Top plate of a counterweight that runs inside a palletizer's column. The stack is 300 mm high and should weigh about 185 kg, and this plate counts toward it. Origin in the middle of the plate's underside.

What meets it:
- two M12 rope studs at (0, ±82), with 18 mm available to screw in; either rope must hold the whole stack
- two M16 tie rods at (±90, 0), which come up through it from the bottom plate and carry the rest of the stack on nuts
- two plastic slide shoes on top, each on M6 screws at (±20, ±114)
- an M16 bolt let down at the centre, which hangs the stack while a rope is changed

The stack passes frames with a 302 x 280 mm opening, corners R10, with 2 mm of side play in its guides. One per machine, 100 a year.

Ballast wants cheap, dense bulk, so this is S235 plate, laser-cut and then drilled and tapped in a jig. The laser leaves the threaded holes out, since the M6 ones start at 5 mm, too small to cut cleanly through 20 mm. At 290 x 268 mm it leaves 6 mm to the frames on every side, 4 when the stack leans over in its guides. The corners are rounded 10 mm, like the opening.

The thickness is 20 mm. It lets the rope studs use all their 18 mm, one and a half diameters, and the plate adds about 12 kg. Bending hardly counts: half the stack's weight on each tie rod, 90 mm from the ropes' line, gives about 5 MPa.

The tie rods pass through 17.5 mm clearance holes, since their nuts sit on top. The holes for ropes, shoes and hanging bolt are threaded right through, so nobody has to hold a nut underneath.

The part in CadQuery (millimetres):

```python
"""Weight end plate. The origin is in the middle of its underside."""

import cadquery as cq

NEAR, FAR = -1, 1
SIDES = (NEAR, FAR)
CLEAR = {3: 3.4, 4: 4.5, 5: 5.5, 6: 6.6, 8: 9, 10: 11, 12: 13.5, 16: 17.5}


def grid(us, vs):
    return [(u, v) for u in us for v in vs]


def pair(half, middle=0):
    return (middle - half, middle + half)


ROPE_Y = 82
WEIGHT_L = 290
WEIGHT_W = 268
WEIGHT_T = 20
TIE_RODS = grid(pair(90), (0,))
HANGER = 16  # a bolt through the head plate hangs the weight while a rope is changed
SHOE_SCREWS = grid(pair(20), (114,))


def shoe_screws():
    return [(x, s * y) for x, y in SHOE_SCREWS for s in SIDES]


def make_weight_end_plate():
    return (
        cq.Workplane("XY")
        .box(WEIGHT_L, WEIGHT_W, WEIGHT_T, centered=(True, True, False))
        .edges("|Z")
        .fillet(10)
        .faces(">Z")
        .workplane(origin=(0, 0, 0))
        .pushPoints(TIE_RODS)
        .hole(CLEAR[16])
        .pushPoints(shoe_screws())
        .hole(6)
        .pushPoints(grid((0,), pair(ROPE_Y)))
        .hole(12)
        .pushPoints([(0, 0)])
        .hole(HANGER)
    )


result = make_weight_end_plate()
```
